- Ties a thumb to the soft actuator on its back, so that the actuator can both bend it and lift it open again.
- Actuator tip: a silicone block 15 mm wide, with a slot straight across it, 4.8 mm along the thumb and 1 mm high. The slot's floor is a steel spring strip. The thumb's skin lies 3.5 mm below that floor.
- Thumb: 19 mm wide and 16 mm thick there; it may be 2 mm thinner or 3 mm thicker.
- Pull: the spring lifts with 0.12 N m at full bend, 28 mm away, so about 4.3 N.
- A therapist opens and closes it at every session. It must not fall out of the slot when open.
- Against skin, with sweat. 50 a year.

A fit that changes with swelling and opens at every session suits hook-and-loop. I use back-to-back tape 1 mm thick, cut by laser, which also seals the edges. The loop side faces the skin all the way round.

One layer runs through the slot, above the steel, so the spring lifts the tape directly and not through the silicone. The tape is 5 mm wide in a 4.8 mm slot; the nip keeps it there when it hangs open.

Both ends come down beside the thumb and lap under it and up one side. On a thumb of the given size the lap is at least 16 mm long. At 0.1 N/mm2 it holds 16 x 5 x 0.1 = 8 N, while each side of the loop carries about half of the 4.3 N. Lapping along the thumb's curve also leaves length to let out. The outer end stands off as a 10 mm tab, so that fingers can find it and peel it.

CAD program (CadQuery, mm):

```python
"""Thumb loop."""

import math
import cadquery as cq

BLOCK_R = 7.5
GAP = 1.5
PAD_T = 2
PAD_Z = -GAP - PAD_T
TAPE_T = 1
LOOP_W = 5
TAPE_R = 1.5 * TAPE_T  # the tightest fold, to the middle of the tape
LOOPS = {"middle": (19, 17.5, -1), "tip": (17, 14.5, 1), "little middle": (17, 16, -1), "little tip": (14, 12, 1), "thumb": (19, 16, -1)}
TAB_L, TAB_ANGLE = 10, 10  # the tab stands off the lap, to be peeled or pulled


def loop_bottom(kind):
    """The middle of the inner layer, under the finger."""
    return PAD_Z - LOOPS[kind][1] - TAPE_T / 2


def loop_way(kind):
    """One layer runs through the block, over the plate. Its two ends lap under and beside the finger, and the outer one ends in a tab."""
    width, _, hand = LOOPS[kind]
    half, bottom = (width + TAPE_T) / 2, loop_bottom(kind)
    radius = half - 2 * TAPE_T
    mouth, corner = cq.Vector(BLOCK_R + TAPE_R, TAPE_T / 2), cq.Vector(half, bottom)
    up = (mouth - corner).normalized()
    out = cq.Vector(up.y, -up.x)
    outer = corner + out * TAPE_T - up * (TAPE_T * (1 + out.y) / up.y)
    root = outer + up * (half + TAPE_T)
    tab = up * math.cos(math.radians(TAB_ANGLE)) + out * math.sin(math.radians(TAB_ANGLE))
    way = [(cq.Vector(radius - half, bottom), 0), (corner, radius), (mouth, TAPE_R), (cq.Vector(-mouth.x, mouth.y), TAPE_R),
           (cq.Vector(-half, outer.y), radius), (outer, radius + TAPE_T), (root, 2 * TAPE_R), (root + tab * TAB_L, 0)]
    return [(cq.Vector(hand * point.x, point.y), fold) for point, fold in way]


def straight(body, a, b):
    """Adds a flat length of tape from a to b."""
    along = (b - a).normalized()
    side = cq.Vector(-along.y, along.x) * (TAPE_T / 2)
    return body.polyline([a - side, b - side, b + side, a + side]).close().extrude(LOOP_W / 2, both=True)


def bend(body, center, radius, start, middle, end):
    """Adds a fold about a center, from start to end by way of the direction of middle."""
    rays = [(point - center).normalized() for point in (start, middle, end)]
    a, b, c = (center + ray * (radius - TAPE_T / 2) for ray in rays)
    d, e, f = (center + ray * (radius + TAPE_T / 2) for ray in rays)
    return (
        body.moveTo(a.x, a.y)
        .threePointArc(b, c)
        .lineTo(f.x, f.y)
        .threePointArc(e, d)
        .close()
        .extrude(LOOP_W / 2, both=True)
    )


way = loop_way("thumb")

strap = cq.Workplane("YZ")
edge = way[0][0]
for (a, _), (b, radius), (c, _) in zip(way, way[1:], way[2:]):
    into, out = (b - a).normalized(), (c - b).normalized()
    half_angle = into.getAngle(out) / 2
    setback = radius * math.tan(half_angle)
    start, end = b - into * setback, b + out * setback
    center = b + (out - into).normalized() * (radius / math.cos(half_angle))
    strap = straight(strap, edge, start)
    strap = bend(strap, center, radius, start, b, end)
    edge = end
strap = straight(strap, edge, way[-1][0])

result = strap
```
